- Gives a classroom robot its grip on smooth floors and table tops.
- Fits a hard plastic rim, 27 mm wide: a barrel of 48.6 mm diameter between two lips of 51.5 mm, each 1.3 mm wide.
- Rolling diameter 65 mm, on which the robot's speed and distance depend.
- Bolt heads pass 15.1 mm inboard of the wheel's middle plane.
- It bears 6.6 N and passes on 0.1 N m. The empty robot leaves at most 1.7 N on it, while it pushes with 0.62 N.
- Goes on by hand, without glue, and mustn't creep round the rim.
- 20,000 a year; 10 to 35 °C, dry.

Pushing 0.62 N with at most 1.7 N on the floor needs a friction of at least 0.36, which natural rubber should give on a clean floor. It also stretches over the lips: from 47.4 to 51.5 mm is 9%.

Two beads and a ring web in the middle are moulded at 47.4 mm, 1.2 mm under the barrel. Their grip drives the tyre; whether it holds 0.1 N m is to be tested. The web, 2.6 mm wide at its foot, also carries the tread, so the hollow tyre doesn't sag between its sidewalls.

The tyre is 27 mm wide, like the rim, and stays 1.6 mm clear of the bolt heads. The wall is 2.4 mm and the tread grooves are 0.9 to 1.3 mm deep. The tread falls by 0.7 mm toward its shoulders, so it rolls on its middle.

The hollow behind the beads is an undercut, and the web parts it in two. The tyre is therefore cured round a loose core in two halves, which are popped out afterwards.

The model, in FreeCAD:

```python
"""Tyre."""

import math
import FreeCAD as App
import Part
from FreeCAD import Vector

TYRE_D = 65
TYRE_W = 27
TYRE_CROWN = 0.7  # the tread falls by this toward each shoulder
TYRE_SHOULDER_R = 2
TYRE_WALL = 2.4
TYRE_STRETCH = 1.2  # the beads are moulded this much under the rim's diameters
TYRE_WEB = (2.6, 3.2)  # foot and root of the ring web inside, which stands on the barrel and carries the tread
TYRE_INSIDE_R = 1
TREAD_PITCHES = 25
TREAD_DEPTH = 1
TREAD_GROOVE, TREAD_NOTCH = 1.3, 1.8
TREAD_RIB = 6.2  # the two outer ring grooves from the middle
TREAD_SLANT = 40
RIM_D = 51.5
RIM_W = 27
RIM_LIP = 1.3
RIM_LEAN = 0.2  # of the lips' inner faces
BARREL_D = 48.6

ORIGIN, AXIS_Z = Vector(0, 0, 0), Vector(0, 0, 1)


def both_edges(x, y):
    return [(x, y), (x, -y)]


def flip(point):
    return Vector(point.x, point.y, -point.z)


def polygon(points):
    return Part.Face(Part.makePolygon(points + points[:1]))


def ring(points):
    """A polygon of (radius, z) points, turned about the axle."""
    return polygon([Vector(x, 0, z) for x, z in points]).revolve(ORIGIN, AXIS_Z, 360)


def tyre_section(inset):
    """The tyre's section out to the tread, or to a surface that lies inset under it."""
    r, side = TYRE_D / 2 - inset, TYRE_W / 2 - inset
    bead, seat, heel = (BARREL_D - TYRE_STRETCH) / 2, (RIM_D - TYRE_STRETCH) / 2, RIM_W / 2 - RIM_LIP
    if inset:
        wall = [(bead - 1, side - 1)]
    else:
        wall = [(RIM_D / 2 + 1, side), (seat, side - RIM_LIP / 2), (seat, heel), (bead, heel - RIM_LEAN)]
    wall = [Vector(x, 0, z) for x, z in wall]

    # the shoulder's fillet, tangent to the crown's arc and to the side wall
    fillet_r = TYRE_INSIDE_R if inset else TYRE_SHOULDER_R
    crown_r = (side ** 2 + TYRE_CROWN ** 2) / (2 * TYRE_CROWN)
    crown_centre = Vector(r - crown_r, 0, 0)
    corner = Vector(r - TYRE_CROWN, 0, side)
    along = (wall[0] - corner).normalize()
    inward = Vector(-along.z, 0, along.x)
    start = corner + inward * fillet_r - crown_centre
    reach = start.dot(along)
    t = -reach - math.sqrt(reach ** 2 - start.dot(start) + (crown_r - fillet_r) ** 2)
    centre = corner + inward * fillet_r + along * t
    on_wall = corner + along * t
    on_crown = crown_centre + (centre - crown_centre) * (crown_r / (crown_r - fillet_r))
    middle = centre + (corner - centre).normalize() * fillet_r

    points = [on_wall] + wall
    outline = Part.makePolygon(points + [flip(p) for p in reversed(points)])
    edges = [
        Part.Arc(flip(on_crown), Vector(r, 0, 0), on_crown).toShape(),
        Part.Arc(on_crown, middle, on_wall).toShape(),
        *outline.Edges,
        Part.Arc(flip(on_wall), flip(middle), flip(on_crown)).toShape(),
    ]
    return Part.Face(Part.Wire(edges))


floor, side, step = TYRE_D / 2 - TREAD_DEPTH, TYRE_W / 2, 360 / TREAD_PITCHES
fall = TYRE_CROWN * (TREAD_RIB / side) ** 2  # of the tread, at the outer ring grooves

# between two shoulder blocks
notch = polygon([Vector(x, -TREAD_NOTCH / 2, z) for x, z in (
    (floor, TREAD_RIB), (TYRE_D, TREAD_RIB), (TYRE_D, side + TREAD_DEPTH),
    (floor - TYRE_SHOULDER_R - TREAD_DEPTH, side + TREAD_DEPTH),
    (floor - TYRE_CROWN, side - TYRE_SHOULDER_R))]).extrude(Vector(0, TREAD_NOTCH, 0))

# across one of the two middle ribs
run = TREAD_RIB * math.tan(math.radians(TREAD_SLANT))
chevron = polygon([Vector(floor - fall, y, z) for y, z in (
    (-run / 2, 0), (TREAD_GROOVE - run / 2, 0),
    (TREAD_GROOVE + run / 2, TREAD_RIB), (run / 2, TREAD_RIB))]).extrude(Vector(2 * TREAD_DEPTH, 0, 0))

tyre = tyre_section(0).revolve(ORIGIN, AXIS_Z, 360)
tyre = tyre.cut(tyre_section(TYRE_WALL).revolve(ORIGIN, AXIS_Z, 360))

# ring web
foot, root = ((BARREL_D - TYRE_STRETCH) / 2, TYRE_WEB[0] / 2), ((TYRE_D - TYRE_WALL) / 2, TYRE_WEB[1] / 2)
tyre = tyre.fuse(ring([*both_edges(*foot), *reversed(both_edges(*root))])).removeSplitter()

# three ring grooves
low = floor - 2 * fall
high = low + 2 * TREAD_DEPTH
for z in (-TREAD_RIB, 0, TREAD_RIB):
    bottom, top = z - TREAD_GROOVE / 2, z + TREAD_GROOVE / 2
    tyre = tyre.cut(ring([(low, bottom), (high, bottom), (high, top), (low, top)]))

for groove, phase in ((notch, 0), (chevron, step / 4)):
    mirrored = groove.mirror(ORIGIN, AXIS_Z).rotated(ORIGIN, AXIS_Z, step / 2)
    tyre = tyre.cut([g.rotated(ORIGIN, AXIS_Z, phase + i * step)
                     for i in range(TREAD_PITCHES) for g in (groove, mirrored)])

result = tyre.removeSplitter()
Part.show(result)
```
